- Guides the lower end of a pod latch's key, and keeps the grease of the key's pinion off a light sensor just below.
- The key's tail is 3.95 mm across, stainless steel. It slides 13 mm and turns a quarter at each latching.
- The housing is aluminium with a 13 mm bore, opened to 15 mm from below. Heights count from the step between the two: the pinion comes down to 4 mm above it, and the sensor's top is 2.5 mm below it.
- No lubricant may be used here, as it would reach the sensor.
- Worst side load: a tipped pod pulls 400 N on the key's head, 12 mm off axis. The upper bush ends 52 mm away, so up to 400 x 12 / 52 = 92 N comes here.
- 18 to 30 C. Needed: 150 a year.

With grease ruled out, the bush has to run dry on stainless steel, so it is acetal, turned and reamed from rod.

It fills the 13 mm bore round the tail and so closes the way from the greased pinion to the sensor. A flange of 14.5 x 1.5 mm meets the housing's step and sets the depth as the bush is pressed in from below. It is 5 mm long in all: 0.5 mm remains to the pinion above and 1 mm to the sensor below.

The outside is 13.08 mm, a 0.08 mm press fit, with a lead at the upper end. The bore is 4.05 mm, which gives the tail 0.1 mm play. Pressing closes the bore by less than the 0.08 mm interference, so the key stays free.

The side load spreads over 3.95 x 5 mm: 92 N / 19.8 mm2 = 4.7 MPa, which is low for acetal.

The model, in CadQuery:

```python
"""Foot bush. It runs dry, and keeps the pinion's grease off the sensor.

Drawn upside down: z = 0 is its upper end, and the housing's step lies at z = 3.5.
"""

import cadquery as cq

PLASTIC_PRESS = 0.08
RUN = 0.05
KEY_TIP_D = 4
KEY_BUSH_D = 13
BUSH_FLANGE = (14.5, 1.5)
FOOT_BUSH_Z = (99, 104)


def span(pair):
    return pair[1] - pair[0]


bore = KEY_TIP_D + RUN
press = PLASTIC_PRESS
length = span(FOOT_BUSH_Z)

(flange, thick), seat = BUSH_FLANGE, KEY_BUSH_D + press
result = (
    cq.Workplane("XZ")
    .polyline([
        (bore / 2, 0),
        (KEY_BUSH_D / 2 - 0.2, 0),
        (seat / 2, 0.6),
        (seat / 2, length - thick),
        (flange / 2, length - thick),
        (flange / 2, length),
        (bore / 2, length),
    ])
    .close()
    .revolve(360, (0, 0, 0), (0, 1, 0))
)
```
